- Holds a circuit board 10.5 mm above an encoder's base, and aims a light source through a turning glass disc. The floor of the base's recess is z = 0.
- Base: a round recess, 70.2 mm across and 1 mm deep. Two 3 mm dowels stand in it at radius 29 mm, at -10 and 70 degrees, and also guide the board.
- Three M2.5 screws on a 62 mm circle, at 90, 210 and 330 degrees, run from the board into the base.
- Light source, soldered to the board: can 4.7 mm across, rim 5.4 x 0.4 mm with its board side 0.5 mm below the board, 5 mm long from the rim. It stands at radius 21 mm, 30 degrees.
- Disc: 48 mm across, top at z = 4.1, 3,000 rpm.
- A lower board, 0.8 mm thick, lies on the recess's floor. It is 45 mm wide, centred on the 30 degree line, and runs from 13.5 mm off the axis out to radius 32.8 mm, between the screws at 330 and 90 degrees.
- Near live solder joints, in air up to about 100 °C.
- 4,000 a year.

One moulding can be spacer, wall and lamp socket at once, and it insulates. PBT with 30% glass keeps its size in the heat and takes up little water.

The wall is a ring 10.5 mm high, 69.8 mm outside and about 1.5 mm thick, so it drops into the recess and passes outside the lower board. Three bosses, 6 mm wide, join it and take the screws in compression between board and base.

The dowels, not the loose rim, set the aim: two lugs at the board's end have 3.2 mm holes over them. The light source sits in a 4.9 mm hole with a 5.7 mm counterbore, 1 mm deep, for its rim. Its socket ends at z = 5.5, 1.4 mm above the disc, and a rib ties it to the wall.

The walls, bosses and rib narrow away from the board's side by 0.8 degrees or more, so the part forms in one mould half; the other half is flat and carries the core pins. No slides are needed.

The part in build123d (millimetres):

```python
"""Emitter holder."""

import math
from build123d import *

DRAFT = 1.5
CLEARANCE = {2: 2.2, 2.5: 2.7, 3: 3.4, 4: 4.5, 6: 6.6, 8: 9}
TRACK_R = 21
HOLDER_D = 70
HOLDER_H = 10.5
HOLDER_WALL = 1.5
HOLDER_CIRCLE = 62
HOLDER_ANGLE = 90
HOLDER_BOSS_D = 6
HOLDER_SCREW = 2.5
LOCATOR_R = 29
LOCATOR_ANGLE = 40
LOCATOR_LUG = 3
BOARD_HOLE = 3.2
OPTICS_ANGLE = 30
LED_D = 4.7
LED_RIM = (5.4, 0.4)
LED_H = 5
LED_LIFT = 0.5


def polar(radius, angle):
    return radius * math.cos(math.radians(angle)), radius * math.sin(math.radians(angle))


def lean(height, angle=DRAFT):
    """How far a drafted wall moves sideways over its height."""
    return height * math.tan(math.radians(angle))


def ring_of(circle, count, first):
    return [polar(circle / 2, first + k * 360 / count) for k in range(count)]


def outline(corners, plane=Plane.XY):
    """A face through corners (u, v) or (u, v, radius)."""
    with BuildSketch(plane) as face:
        with BuildLine():
            Polyline([c[:2] for c in corners], close=True)
        make_face()
        for u, v, *radius in corners:
            if radius:
                fillet(face.vertices().sort_by_distance((u, v, 0))[0], radius[0])
    return face.sketch


def section(corners):
    """Half a section of a round piece, through corners (r, z) or (r, z, radius)."""
    return outline(corners, Plane.XZ)


def drafted_block(plan, root, tip, angle=DRAFT, edge=0.0):
    """The outline plan at height root, drawn to height tip with draft; edge rounds the tip."""
    way = math.copysign(1, tip - root)
    with BuildPart() as block:
        extrude(Pos(0, 0, root) * plan, abs(tip - root), dir=(0, 0, way))
        draft([face for face in block.faces() if abs(face.normal_at().Z) < 0.5], Plane((0, 0, root), z_dir=(0, 0, way)), angle)
        if edge:
            fillet(block.faces().sort_by(Axis.Z, reverse=way > 0)[0].edges(), edge)
    return block.part


def drafted_rib(inner, outer, width, top, root, angle, blend=0.0):
    """A radial rib, width wide at its top, that thickens toward its root and blends into it."""
    half, sunk = width / 2 + lean(abs(top - root), 3), root + math.copysign(0.5, root - top)
    foot = [(half, root, blend), (half + blend, root), (half + blend, sunk)] if blend else [(half, root)]
    flank = [(width / 2, top, 0.8), *foot]
    with BuildPart() as rib:
        extrude(outline([*flank, *((-u, *rest) for u, *rest in reversed(flank))], Plane.YZ.offset(inner)), outer - inner, dir=(1, 0, 0))
    return rib.part.rotate(Axis.Z, angle)


def drafted_pin(diameter, tip, root, angle=DRAFT, edge=0.8):
    """A cast boss or a cored hole: diameter across at its tip, wider toward its root."""
    with BuildPart() as pin:
        revolve(section([(0, tip), (diameter / 2, tip, edge), (diameter / 2 + lean(abs(tip - root), angle), root), (0, root)]), Axis.Z)
    return pin.part


HOLDER_HOLES = ring_of(HOLDER_CIRCLE, 3, HOLDER_ANGLE)
OPTICS = Rot(0, 0, OPTICS_ANGLE)


def holder_boss(reach):
    """The plan of a boss that reaches out to the holder's wall."""
    with BuildSketch() as boss:
        Circle(HOLDER_BOSS_D / 2)
        Rectangle(reach, HOLDER_BOSS_D, align=(Align.MIN, Align.CENTER))
    return boss.sketch


outer, taper, arm = HOLDER_D / 2 - 0.1, lean(HOLDER_H, 0.8), HOLDER_H - LED_H
emitter = polar(TRACK_R, OPTICS_ANGLE)
with BuildPart() as holder:
    revolve(section([(outer - taper, 0), (outer, HOLDER_H), (outer - HOLDER_WALL - taper, HOLDER_H), (outer - HOLDER_WALL, 0)]), Axis.Z)
    with PolarLocations(HOLDER_CIRCLE / 2, len(HOLDER_HOLES), HOLDER_ANGLE):
        add(drafted_block(holder_boss(outer - 1 - HOLDER_CIRCLE / 2), HOLDER_H, 0, 0.8))
    with Locations([OPTICS * Rot(0, 0, side * LOCATOR_ANGLE) * Pos(LOCATOR_R, 0) for side in (-1, 1)]):
        add(drafted_block(holder_boss(outer - 1 - LOCATOR_R), HOLDER_H, HOLDER_H - LOCATOR_LUG, 0.8))
        add(drafted_pin(BOARD_HOLE, HOLDER_H - LOCATOR_LUG - 1, HOLDER_H, 0.8), mode=Mode.SUBTRACT)
    with Locations(emitter):
        add(drafted_pin(LED_RIM[0] + 2 * HOLDER_WALL, arm, HOLDER_H, 1, 0.5))
    add(drafted_rib(TRACK_R + 2, outer - 1, 2, arm + 0.5, HOLDER_H, OPTICS_ANGLE))
    with Locations(HOLDER_HOLES):
        add(drafted_pin(CLEARANCE[HOLDER_SCREW], -1, HOLDER_H, 0.8), mode=Mode.SUBTRACT)
    with Locations((*emitter, HOLDER_H)):
        CounterBoreHole(LED_D / 2 + 0.1, LED_RIM[0] / 2 + 0.15, LED_LIFT + LED_RIM[1] + 0.1)

result = holder.part
```
